Two 32008 taper roller bearings, back to back, carry a slowly turning drum shaft. This part sets the distance between their inner rings, and so the end play.

- Shaft between the bearings: 39.98 mm.
- Inner rings: the faces toward each other run from 40 to 46.5 mm across.
- The outer rings sit against a land 40 mm long with a 60 mm bore, in a carbon steel housing.
- A lock nut clamps both inner rings against the part; reckon with 10 kN.
- End play wanted: 0.03 mm, set at assembly.
- Running at about 110 °C, in grease; the bearings must not tighten as they warm.
- One in each machine, 200 machines a year.

End play is the difference between two lengths, so the part is a plain sleeve whose length can be lapped. With the bearings back to back, a longer sleeve gives more play. At 40 mm, the same as the land, it would be 0.03 mm too short even with bearings of nominal width, and lapping only shortens it. Each bearing may also be 0.2 mm over its nominal width and its inner ring 0.12 mm under, which asks for up to 2 × 0.32 = 0.64 mm more. That makes 40 + 0.03 + 0.64 = 40.67 mm at most, so the sleeve is turned from hollow bar to 41 mm, then ground and lapped at assembly until the play is 0.03 mm.

The bore is 40.2 mm, so it slides over the shaft. The outside is 48 mm, which reaches past the ring face's 46.5 mm even at the chamfer and stays 6 mm clear of the land. Its section is π/4 × (48² − 40.2²) = 540 mm². Under 10 kN it shortens by 10,000 × 40/(540 × 200,000) = 0.004 mm, which does not disturb the setting.

I choose 304 stainless because it expands more than the carbon steel housing. Over 90 K that adds about 4.5e-6 × 90 × 40 = 0.016 mm of play, on the safe side. Half-millimetre chamfers keep burrs off the ring faces. Grinding takes off up to 41 − 40.03 = 0.97 mm, and can take a chamfer with it, so the chamfers are cut again to 0.5 mm before the last lapping.

The model, in build123d:

```python
"""Bearing spacer."""

from build123d import *

def lathe_outline(steps, bevel, inside=False):
    """(diameter, z) along steps of (diameter, from, to); each outer corner is chamfered by bevel."""
    sign, points = (-1 if inside else 1), []
    for k, (d, z0, z1) in enumerate(steps):
        for z, way, j in ((z0, 1, k - 1), (z1, -1, k + 1)):
            drop = sign * (d - steps[j][0]) / 2 if 0 <= j < len(steps) else 2 * bevel
            c = round(min(bevel, drop / 2), 2) if drop > 0.3 else 0
            points += [(d - sign * 2 * c, z), (d, z + way * c)][::way] if c else [(d, z)]
    return points


def turned_section(outside, inside=(), bevel=0.5):
    """The half section of a turned piece about z, with lead-in chamfers on every shaft end, bore and shoulder."""
    bore = lathe_outline(inside, bevel, True) if inside else [(0, outside[0][1]), (0, outside[-1][2])]
    with BuildSketch(Plane.XZ) as section:
        Polygon(*[(d / 2, z) for d, z in lathe_outline(outside, bevel) + bore[::-1]], align=None)
    return section.sketch


TAPER_BORE = 40
TAPER_SPAN = 40
SPACER_L = TAPER_SPAN + 1  # as turned; ground and lapped at assembly until the end play is 0.03
BEARING_SPACER = ([(48, 0, SPACER_L)], [(TAPER_BORE + 0.2, 0, SPACER_L)])

with BuildPart() as spacer:
    revolve(turned_section(*BEARING_SPACER), Axis.Z)

result = spacer.part
```
